Two of these hollow pivots in each lamp, 8,000 a year, tie a swinging hub to the fixed knuckles above and below it, and let the wiring through. Heights are from the hub's face. The hub is tapped M9 × 0.75, 6.7 mm deep, and a 9 mm cross bore for the leads begins 4 mm down. Going outward, a pair of disc springs with a 10.2 mm bore must be held at 1.6 mm. Next come the knuckle's 10 mm bearing, from 1.6 to 5.8 mm, a 0.5 mm thrust washer 12.8 mm across, and a 13 mm chamber, the only way in for a tool. The knuckle's own 9 mm cross bore begins at 5.9 mm. The springs pull with 550 N, and a hand on the lamp adds about 830 N sideways at the middle of the bearing. The leads are in a 4.6 mm sleeve and turn sharply at both ends.

The spring force should come from a turned length and not from the fitter's feel, so the nipple tightens on a shoulder against the hub. From there to its flange is 6.3 mm: springs 1.6, bearing 4.2 and washer 0.5.

The journal is 9.95 mm for the 10 mm bearing. The 6.2 mm bore passes the sleeve but leaves only 0.9 mm of wall at the thread relief. There, 830 N × 3.7 mm on 32 mm³ gives about 95 MPa of bending. 42CrMo4 carries that with plenty in hand and also stands up to the key. It is turned from bar, tumbled and zinc plated.

A hexagon for a 6 mm key is broached 5 mm deep from the flange end, and stops short of the relief. The 1.5 mm flange fits down the 13 mm chamber. Both mouths are rounded, 1.5 mm at the flange and 0.7 mm at the tip. They stand over the edges of the cross bores, so the leads bend on smooth steel.

The part in OpenSCAD (millimetres):

```openscad
// Hub nipple. z runs from the flange's outer face toward the hub, whose face is at z = 7.8.

$fn = 96;

EASE = 0.5;  // chamfer at the start of the thread
BEARING_D = 10;  // bore
BEARING_L = 4.2;
RUNNING = 0.05;  // the play that comes off the bearing's journal
DISC_FITTED = 0.8;
WASHER_D = 12.8;
WASHER_T = 0.5;
PIVOT_THREAD = 9;
PIVOT_RELIEF_D = 8;
PIVOT_RELIEF_W = 1.1;
HUB_IN = 5.5;
FLANGE_T = 1.5;
NIPPLE_BORE = 6.2;
NIPPLE_KEY = 6.1;  // for a 6 mm key
KEY_DEPTH = 5;
// a nipple's rounded ends stand over the cross holes' edges and keep the leads off them
MOUTH_R = 1.5;
TIP_R = 0.7;
JOURNAL_D = BEARING_D - RUNNING;
DISC_PAIR = 2 * DISC_FITTED;
NIPPLE_NECK = FLANGE_T + WASHER_T + BEARING_L + DISC_PAIR;

thread_l = HUB_IN;
length = NIPPLE_NECK + thread_l;
eps = 0.01;

// points of a quarter circle or less, from angle a to angle b
function arc(centre, r, a, b, n = $fn / 4) =
    [for (i = [0 : n]) let (t = a + (b - a) * i / n) centre + r * [cos(t), sin(t)]];

module body() {
    rotate_extrude()
        polygon(concat(
            [
                [WASHER_D / 2, 0],
                [WASHER_D / 2, FLANGE_T],
                [JOURNAL_D / 2, FLANGE_T],
                [JOURNAL_D / 2, NIPPLE_NECK],
                [PIVOT_RELIEF_D / 2, NIPPLE_NECK],
                [PIVOT_RELIEF_D / 2, NIPPLE_NECK + PIVOT_RELIEF_W],
                [PIVOT_THREAD / 2, NIPPLE_NECK + PIVOT_RELIEF_W],
                [PIVOT_THREAD / 2, length - EASE],
                [PIVOT_THREAD / 2 - EASE, length]
            ],
            arc([NIPPLE_BORE / 2 + TIP_R, length - TIP_R], TIP_R, 90, 180),
            arc([NIPPLE_BORE / 2 + MOUTH_R, MOUTH_R], MOUTH_R, 180, 270)
        ));
}

module key() {
    translate([0, 0, -eps])
        cylinder(d = NIPPLE_KEY / cos(30), h = KEY_DEPTH + eps, $fn = 6);
}

difference() {
    body();
    key();
}
```
